The belt pulley of a drill press turns on a steel sleeve in two sealed 6004 bearings (20 x 42 x 12 mm). This part keeps their inner rings apart.
- The sleeve's seat is 20.01 mm across.
- The rings' side faces reach from the bore to 27 mm across; the seals begin there and must stay free.
- In the housing, a ground ring holds the outer rings 6 mm apart.
- A nut clamps the pulley, both inner rings and this part against a shoulder of the sleeve. The whole clamping force passes through, and none of it may load the balls.
- It turns at up to 2,490 rpm.
- 5,000 a year, at low cost.

What counts here is the height. If the part were shorter than the 6 mm between the outer rings, the nut would draw the inner rings together and squeeze the balls. It is therefore 6 mm high, with both faces ground parallel, in one load with the ring that parts the outer races.

The bore is 20.1 mm, so it slips over the 20.01 mm seat without a press. The outside is 26 mm, which covers nearly all of the rings' faces and stays 0.5 mm inside the seals. That leaves π/4 × (26² − 20.1²) = 214 mm² to carry the clamp.

The load is plain compression, so strength doesn't choose the material. Free-cutting steel is bored and parted quickly from bright bar, whose drawn surface serves as the outside.

The part in CadQuery (millimetres):

```python
"""Bearing spacer."""

import cadquery as cq

PLAY = 0.05  # added to the bore on each side, to slip over the seat
B6004 = (20, 42, 12)
SLEEVE_SPACER = 6
SLEEVE_SHOULDER_D = 26

bore = B6004[0] + 2 * PLAY
d = SLEEVE_SHOULDER_D
height = SLEEVE_SPACER

ring = cq.Workplane("XY").circle(d / 2).circle(bore / 2).extrude(height)

result = ring
```
